- Closes the end of a finger in an air-driven glove.
- When air is drawn out of the drive on the finger's back, this piece is pulled back on to the fingertip with about 7 N. The finger's bones take that push.
- Datum: the glove's crease over the end joint, on the finger's back. The wearer's joint itself turns about 5 mm behind it, and the fingertip reaches about 16 mm ahead of it.
- Behind the datum it joins a sleeve, 21.5 mm wide and 17.5 mm deep outside. The two are sewn along their sides only; under the finger a slit, up to 4 mm wide, stays open to ease the joint.
- A flat cloth back, 25 mm wide, lies across the top and runs to 19.4 mm, with a rounded end of 10 mm corner radius. It is sewn to the pocket, with its stitches 1 mm inside its edge.
- The end joint closes to 55 degrees.
- It touches skin, gets sweaty and is wiped clean.
- Yearly need: 180,000.

The fingertip carries the whole pull, so the pocket must sit on it without a seam in the way. I set 1.5 mm stretch cloth over a fingertip-shaped form, which gives a closed, rounded end in one piece. A pocket cut flat and sewn would put its seam just where the finger presses.

The section matches the sleeve behind it, 21.5 mm wide and 17.5 mm deep, so the two edges meet along the sides and can be sewn there butt to butt. Under the finger the slit stays open. The pocket runs straight for 7 mm and then closes in a half-round end. That leaves 16 mm of room ahead of the crease.

The top is open, because the flat back closes it. The stress is small: 7 N over about 67 mm² of cloth, the lip left out, is 0.1 MPa. Stretch cloth also gives as the end joint folds, and takes up differences between fingertips.

The pull reaches the pocket through its seam with the back, and a plain top edge would have no margin for that seam: the wall ends 0.75 mm short of the back's stitches. So the formed cloth keeps a lip, turned out under the back as far as the back's edge: 1.75 mm wide at the sides and the tip, and 2.8 mm at the rounded corners. It is pressed flat on a rim round the form and cut to the back's outline, so the stitches pass through it 1 mm inside its edge.

The model, in build123d:

```python
"""Finger pocket. Suction draws it on to the fingertip, so the wearer's bones are the strut that the drive pulls against.
Origin at the crease, under the cloth back; x to the tip, z out of the back."""

import math
from build123d import *

CLOTH = 1.5  # stretch cloth
KNIT = 0.5  # elastane knit on the back of each digit
JOINT_HALF = 10.5  # from the middle of the drive's clamp on the back to the crease of a joint
REST_BEND = 17  # each joint without pressure
FINGER_W = 25
TIP_OVER = 9
TIP_R = 10  # corners of the cloth back
STALLS = {"Little": (19, 15.5), "Finger": (21.5, 17.5), "Thumb": (25, 19.5)}  # wide and deep under the back: 53, 61 and 71 round inside
TAN = lambda degrees: math.tan(math.radians(degrees))


def crease_x(deep):
    """From a clamp of the drive to the crease of its joint, so deep under the top of the cloth."""
    return JOINT_HALF - deep * TAN(REST_BEND / 2)


TIP_CENTRE = crease_x(KNIT) + TIP_OVER - FINGER_W / 2


def stall_section(stall, inset=0, above=0):
    """The filled section of a stall, in the YZ plane."""
    wide, deep = STALLS[stall]
    with BuildSketch(Plane.YZ) as section:
        with Locations((0, wide / 2 - deep)):
            Circle(wide / 2 - inset)
            Rectangle(wide, wide, align=(Align.CENTER, Align.MIN), mode=Mode.SUBTRACT)
            Rectangle(wide - 2 * inset, deep - wide / 2 + above, align=(Align.CENTER, Align.MIN))
    return section.sketch


def fingertip(stall, inset=0, above=0, behind=0):
    """The filled shape of a pocket."""
    section = Pos(TIP_CENTRE, 0, 0) * stall_section(stall, inset, above)
    with BuildPart() as tip:
        extrude(section, amount=TIP_CENTRE + behind, dir=(-1, 0, 0))
        revolve(section.split(Plane.XZ), axis=Axis((TIP_CENTRE, 0, 0), (0, 0, 1)), revolution_arc=180)
    return tip.part


stall = "Finger"

with BuildPart() as pocket:
    add(fingertip(stall))
    with BuildSketch() as lip:  # turned out under the back as far as its edge, for their seam
        Rectangle(crease_x(KNIT) + TIP_OVER, FINGER_W, align=(Align.MIN, Align.CENTER))
        fillet(lip.vertices().group_by(Axis.X)[-1], TIP_R)
    extrude(amount=-CLOTH)
    add(fingertip(stall, CLOTH, 1, 1), mode=Mode.SUBTRACT)

result = pocket.part
```
